- Purpose: close the outside of a camera turret's arm, over its axle or motor screws and its leads.
- Datum: the ball's centre; x along the tilt axis, z away from the aircraft.
- Arm: flat outer face at x = 39 mm, 5 mm thick.
- Outline to continue: a ball of 54 mm radius, and a round base of 47 mm radius from z = −58 to −10 mm.
- Screws: eight 2.2 × 6.5 mm tapping screws, heads 4.2 mm across, into the arm at (y, z) = (±31, 0), (±15.5, 26.8), (±19, −28) and (±19, −46) mm.
- Inside: flanges and screw heads stand 4 mm off the arm. Thin leads run at x = 47 mm.
- Load: wind at up to 28 m/s and handling.
- It must keep rain off the leads.
- 120 a year, for both ends of the axis.

The cover is a thin shell on a curved outline, with eight deep screw wells. At 120 a year I print it from PA12 powder, then fill and paint it.

Its outside continues the ball and the base. A flat round cap, 43 mm across, ends it at x = 52.5 mm with a 1.5 mm rounded edge. The wall is 1.6 mm, so the room inside reaches 50.9 mm and the leads at 47 mm aren't pinched.

Each screw has a post 6.8 mm across with a 4.6 mm well for the head. The head sits 2 mm above the arm, which leaves 4.5 mm of the screw in the 5 mm arm. The posts stand on the arm, so tightening doesn't bend the shell.

The shape is symmetrical in y, so one piece fits both ends when turned round. Where wells meet the sloping shell, some edges are only about 0.4 mm thick. I accept that, as they carry nothing.

The model, in CadQuery:

```python
"""Side cover."""

import math
import cadquery as cq

BALL_R = 54
BALL_WALL = 1.6
BASE_R, BASE_BOTTOM, YOKE_ARM = 47, -58, (34, 39)
CAP_D, CAP_TOP, CAP_SEAT = 43, 52.5, 41
CAP_SCREWS = (*((31 * math.sin(math.radians(a)), 31 * math.cos(math.radians(a))) for a in (-90, -30, 30, 90)), *((y, z) for y in (-19, 19) for z in (-28, -46)))


def turret_body(depth=0.0):
    """Round base and ball as one."""
    base = (
        cq.Workplane("XY", origin=(0, 0, BASE_BOTTOM + depth))
        .circle(BASE_R - depth)
        .extrude(-BASE_BOTTOM - 10)
    )
    return (
        cq.Workplane("XY")
        .sphere(BALL_R - depth)
        .union(base)
        .rotate((0, 0, 0), (0, 0, 1), 90)
    )


def side_plane(x):
    """Square to the tilt axis, facing outward; its sketch is in (y, z) on the right."""
    return cq.Workplane(cq.Plane((x, 0, 0), (0, math.copysign(1, x), 0), (x, 0, 0)))


def slab(start, end):
    """Everything between two distances along the tilt axis."""
    return side_plane(start).rect(4 * BALL_R, 4 * BALL_R).extrude(end - start)


face = YOKE_ARM[1]
cover = (
    turret_body()
    .intersect(slab(face, CAP_TOP - 2))
    .union(side_plane(CAP_TOP - 4).circle(CAP_D / 2).extrude(4))
    .faces(">X")
    .edges()
    .fillet(1.5)
)

posts = side_plane(face - 1).pushPoints(CAP_SCREWS).circle(3.4).extrude(20)
cavity = turret_body(BALL_WALL).intersect(slab(face - 1, CAP_TOP - BALL_WALL)).cut(posts)

result = (
    cover.cut(cavity)
    .cut(side_plane(CAP_SEAT).pushPoints(CAP_SCREWS).circle(2.3).extrude(20))
    .cut(side_plane(CAP_SEAT).pushPoints(CAP_SCREWS).circle(1.2).extrude(10, both=True))
)
```
